The drum of a pill dispenser turns against a fixed hub, up to 45.5 across, and this part locks it in two positions; a thumb slides it outward by 2.6 mm and a spring returns it. Measured from the pivot's axis and outward from the hub's inner face, the hub has a blind guide from radius 12.7 to 17.8, 6.6 wide and 17.6 deep, with a slit 3.4 wide from there to the rim, while the drum's face lies 0.4 inside the hub and has pockets of the guide's section, 2.3 deep. The spring, 2.3 across and 11.5 long in place, pushes from the guide's blind end with 3.5 to 6 N; a forced drum puts 5 N m on the lock, and 100 are made yearly.

At a mean radius of 15.25, 5 N m becomes 328 N across the bolt. I make it 6 wide and 4.5 thick, which shears at 328 / 27 = 12 MPa. The nose enters the pocket by 2.3, and its 0.3 chamfer leaves 2.0 × 4.5 mm bearing at 36 MPa. Sintered PA12 stands that, printed lying down so that the layers run along the bolt.

The body is 17.7 long with 0.3 play a side, so it slides without fitting. A neck 2.6 thick passes the slit to a round button, 10 across and 3.5 high, just off the hub's rim. The spring lies in a channel 2.4 deep, open at the tail. It begins 6.1 from the hub's inner face, so the loaded nose stays solid.

The model, in OpenSCAD:

```openscad
// Tilt bolt.

$fn = 96;
eps = 0.01;

// between printed pieces
PLAY = 0.3;
LEAD_IN = 0.4;
LATCH_TRAVEL = 2.6;
SPRING_D = 2.3;
SPRING_FITTED = 11.5;
HUB_GAP = 0.4;
HUB_D = 45.5;
BOLT_R = [13, 17.5];
BOLT_W = 6;
BOLT_NOSE = PLAY - HUB_GAP - LATCH_TRAVEL;
BOLT_TAIL = 15;
// the thumb slides it outward, against its spring
BOLT_NECK = [2.6, 8];
BUTTON_D = 10;
BUTTON_H = 3.5;
BUTTON_FILLET = 1;
BOLT_SPRING_Z = BOLT_TAIL + LATCH_TRAVEL - SPRING_FITTED;

seat_r = HUB_D / 2 + LEAD_IN;

// a box centred on y, between two x and two z
module block(x, w, z) {
    translate([x[0], -w / 2, z[0]])
        cube([x[1] - x[0], w, z[1] - z[0]]);
}

// chamfered all round the nose, and along the sides of the tail
module slide() {
    nose = BOLT_NOSE + PLAY;
    tail = BOLT_TAIL - PLAY;
    hull() {
        block(BOLT_R, BOLT_W, [nose, tail]);
        block([BOLT_R[0] + PLAY, BOLT_R[1] - PLAY], BOLT_W - 2 * PLAY, [BOLT_NOSE, tail]);
        block(BOLT_R, BOLT_W - 2 * PLAY, [nose, BOLT_TAIL]);
    }
}

module thumb_button() {
    r = BUTTON_D / 2;
    f = BUTTON_FILLET;
    rotate_extrude()
        polygon(concat(
            [[0, 0], [r, 0]],
            [for (i = [0 : 24]) let (a = i * 90 / 24)
                [r - f + f * cos(a), BUTTON_H - f + f * sin(a)]],
            [[0, BUTTON_H]]
        ));
}

difference() {
    union() {
        slide();
        // neck
        block([BOLT_R[1] - eps, seat_r + eps], BOLT_NECK[0], [BOLT_TAIL - BOLT_NECK[1], BOLT_TAIL]);
        // thumb button
        translate([seat_r, 0, BOLT_TAIL - BOLT_NECK[1] / 2])
            rotate([0, 90, 0])
                thumb_button();
    }
    // the spring's channel
    block([BOLT_R[0] - eps, BOLT_R[0] + SPRING_D + 0.1], SPRING_D + 0.5,
          [BOLT_SPRING_Z, BOLT_SPRING_Z + SPRING_FITTED]);
}
```
